- Keeps two glasses of a camera lens apart, with 0.5 mm of air on the axis.
- Datum: the seat of the rear glass in its tube; distances run forward.
- Rear glass: front surface convex, 33.2 mm radius, its crown 7 mm ahead. Keep 32 mm of it clear.
- Front glass: crown of its rear surface 7.5 mm ahead; flat rim from 33.6 to 35.55 mm diameter, 6.91 mm ahead.
- Tube: bore 34 mm up to 4.91 mm, then 36 mm.
- A threaded ring in front clamps the whole stack lightly.
- Stray light reaches the bore. -20 to +40 °C.
- 5,000 a year.

Two dimensions matter to the picture: the length and the bore's diameter at the rear. On a 32 mm circle the rear glass has fallen 33.2 - √(33.2² - 16²) = 4.11 mm from its crown, to 2.89 mm ahead of the datum. From there to the front glass's flat rim is 4.02 mm.

The convex glass falls away outward, so the spacer touches it with the inner edge of its rear face. That edge is left sharp and clean. The glass slopes 16 / 29.09 = 0.55 there, so a bore 0.1 mm too wide lets the spacer sit 0.05 × 0.55 = 0.03 mm further back and takes as much from the air. The front face lies flat on the rim.

Outside, the spacer is stepped like the tube, 33.95 and 35.9 mm, so it stays centred. Its step stands 0.5 mm ahead of the tube's, so the clamping passes through glass and spacer and never into the tube's step.

It is turned from aluminium 6061-T6 tube and parted off. The bore widens from 32 to 33.6 mm and is anodised black against stray light.

CAD program (CadQuery, mm):

```python
"""Spacer. Z runs forward from its rear face, 2.89 mm ahead of the datum.

The heights of the glass surfaces are counted from 85 mm behind the datum.
"""

from math import sqrt
import cadquery as cq

PLAY = 0.05  # off the shafts, spigots and glasses inside the lens
FRONT_CLEAR = 34.4
DOUBLET_CLEAR = 32
FRONT_GLASS_D, FRONT_FACES = 36, ((97.5, 47), (92.5, 253))
DOUBLET_D = 34
DOUBLET_FACES = ((92, 33.2), (73, 23.7))


def surface_z(face, d):
    """Height of a glass surface at a diameter."""
    vertex, radius = face
    return round(vertex - radius + sqrt(radius**2 - d**2 / 4), 2)


SPACER_Z, SPACER_TOP_Z = surface_z(DOUBLET_FACES[0], DOUBLET_CLEAR), surface_z(FRONT_FACES[1], FRONT_CLEAR)

length = SPACER_TOP_Z - SPACER_Z
shoulder_z = length - 1.5
spigot_r = (DOUBLET_D - PLAY) / 2
rim_r = (FRONT_GLASS_D - 2 * PLAY) / 2
edge, top_edge = 0.2, 0.25  # square edges broken

# Half section, rear to front outside and back down the bore
result = (
    cq.Workplane("XZ")
    .polyline([
        (spigot_r - edge, 0),
        (spigot_r, edge),
        (spigot_r, shoulder_z),
        (rim_r - edge, shoulder_z),
        (rim_r, shoulder_z + edge),
        (rim_r, length - top_edge),
        (rim_r - top_edge, length),
        ((FRONT_CLEAR - 0.8) / 2, length),
        ((DOUBLET_CLEAR + 0.2) / 2, length - 2),
        (DOUBLET_CLEAR / 2, 0),
    ])
    .close()
    .revolve(360, (0, 0, 0), (0, 1, 0))
)
```
